Two switch wires leave a small metal box on a welding robot. The exit must keep dust out, spare the wires from the edge and carry their outer sleeving.
- The wires are 1.6 mm each and lie one over the other, centred 4 mm below the plane of the box's flat cover.
- The box wall is 2 mm thick. It has a notch 6.5 mm wide, open toward the cover and 7.5 mm deep.
- The part is laid in before the cover goes on, and must not pull out either way.
- Inside the wall room is short. A nylon tie on the wires sits right behind the part and bears on it when the lead is pulled, and the switch's plate lies 0.5 mm below the notch's floor.
- A woven glass sleeving with a 5 mm bore must hold on the outside, under a cable tie 2.5 mm wide.
- Spatter and grinding dust around it. One per sensor, 1,000 a year.

Chloroprene seals by being squeezed and stands a workshop's oil and heat. A small two-part mould, with a pin for the hole, suits 1,000 a year.

The waist that sits in the notch is oversize: 7.4 mm wide for 6.5, and 8.4 deep for 7.5. The cover presses it down the last 0.9 mm, so all four sides seal.

A flange on each side of the wall keeps it in place. Both are 8.5 mm wide, 2 mm thick outside and 1 mm inside, where room is short. The outer one is 10 mm deep and covers the notch's floor. The inner one is 7.9 mm deep: it reaches 0.4 mm past the floor and clears the switch's plate by 0.1 mm.

The hole is a slot of 3.1 × 1.4 mm, slightly smaller than the pair of wires, and grips them. Outside, the 5 mm sleeving is pushed over a 5.4 mm spout, 3.5 mm long. Glass hardly stretches, so the rubber gives. The spout is short and smooth, and it takes the cable tie, drawn tight round it, to hold the sleeving.

The model, in OpenSCAD:

```openscad
// Grommet. Its hole runs along z, with z = 0 at the box's outer wall; the cover presses on its -x side.

$fn = 96;

box_w = 26;
box_face = 27;
cavity_w = 22;
notch_w = 6.5;
notch_floor = 19.5;
grommet_y = -23;
grommet_w = 8.5;
grommet_deep = 10;
grommet_out = 2;
grommet_in = 1;
grommet_hole = [3.1, 1.4];  // the hole grips both wires
grommet_squeeze = 0.9;      // the waist is over size for its notch
spout_d = 5.4;
spout_l = 3.5;
box_wall = (box_w - cavity_w) / 2;

front = box_face + grommet_y;

// [z, thick, deep, wide]
layers = [
    [0, grommet_out, grommet_deep, grommet_w],
    [-box_wall, box_wall, box_face - notch_floor + grommet_squeeze, notch_w + grommet_squeeze],
    [-box_wall - grommet_in, grommet_in, box_face - notch_floor + 0.4, grommet_w]
];

module slot(size) {
    hull()
        for (side = [-1, 1])
            translate([side * (size[0] - size[1]) / 2, 0])
                circle(d = size[1]);
}

difference() {
    union() {
        for (layer = layers)
            translate([-front, -layer[3] / 2, layer[0]])
                cube([layer[2], layer[3], layer[1]]);

        // the spout, rooted in the outer flange
        cylinder(d = spout_d, h = grommet_out + spout_l);
    }

    linear_extrude(height = 2 * grommet_w, center = true)
        slot(grommet_hole);
}
```
